Three power leads, each 4.4 mm across, leave a motor side by side through a round-ended vent, 21 × 6 mm, in an aluminium wall. This part fills the vent, grips the leads and guards their sleeving from the metal edge. The wall is 2 mm thick and curved, with an outside radius of 25 mm; its outer face is free round the vent, its inner face along the middle 18 mm. The edge of a spinning can passes 5.6 mm above the vent's centre, and neither the part nor a lead may reach it. The leads carry up to 75 A and get hot, the aircraft shakes, and grit and spray come from outside. It must go in by hand after the leads are through, before their plugs are fitted. 5,000 a year.

Hot leads and a part that must squeeze in by hand call for a soft, heat-proof rubber. It is silicone, pressed in a two-part mould with pins for the lead holes.

The body fills the vent through the 2 mm wall. Outside, a flange 0.8 mm thick reaches 0.7 mm past the edge all round; its top stays 1.9 mm below the can. Inside, a 0.5 mm lip snaps behind the wall. It is only 17.5 mm long, to stay within the free part of the wall's inner face.

The three holes are 4.2 mm, which squeezes each lead by 0.2 mm. At a pitch of 5.2 mm they leave 1 mm of rubber between holes, and 0.9 mm above and below them within the vent. That keeps the sleeving off the aluminium.

Both faces follow the wall's curve, so flange and lip lie flat against it.

The part in build123d (millimetres):

```python
"""Grommet. Fills the vent along +x and grips the three leads; z = 0 is the middle of the vent."""

from build123d import *

BODY_D = 50
BASE_H = 13.2
BASE_WALL = 2
VENT_L = 21
VENT_W = 6
LEAD_D = 4.4
LEAD_PITCH = 5.2
LEAD_GRIP = 0.2  # the grommet squeezes each lead
FLANGE, FLANGE_T, LIP, LIP_L, LIP_T = 0.7, 0.8, 0.5, 17.5, 0.8  # grommet

outer, inner = BODY_D / 2, BODY_D / 2 - BASE_WALL
with BuildPart() as grommet:
    for r0, r1, flange, lip in ((inner - LIP_T, inner, 0, LIP), (inner, outer, 0, 0), (outer, outer + FLANGE_T, FLANGE, 0)):
        with BuildPart():
            with BuildSketch(Plane.YZ):
                SlotOverall(VENT_L + 2 * flange, VENT_W + 2 * flange)
                if lip:
                    RectangleRounded(LIP_L, VENT_W + 2 * lip, lip)
            extrude(amount=BODY_D)
            Cylinder(r1, BASE_H, mode=Mode.INTERSECT)
            Cylinder(r0, BASE_H, mode=Mode.SUBTRACT)
    with BuildSketch(Plane.YZ):
        with GridLocations(LEAD_PITCH, 0, 3, 1):
            Circle((LEAD_D - LEAD_GRIP) / 2)
    extrude(amount=BODY_D, mode=Mode.SUBTRACT)

result = grommet.part
```
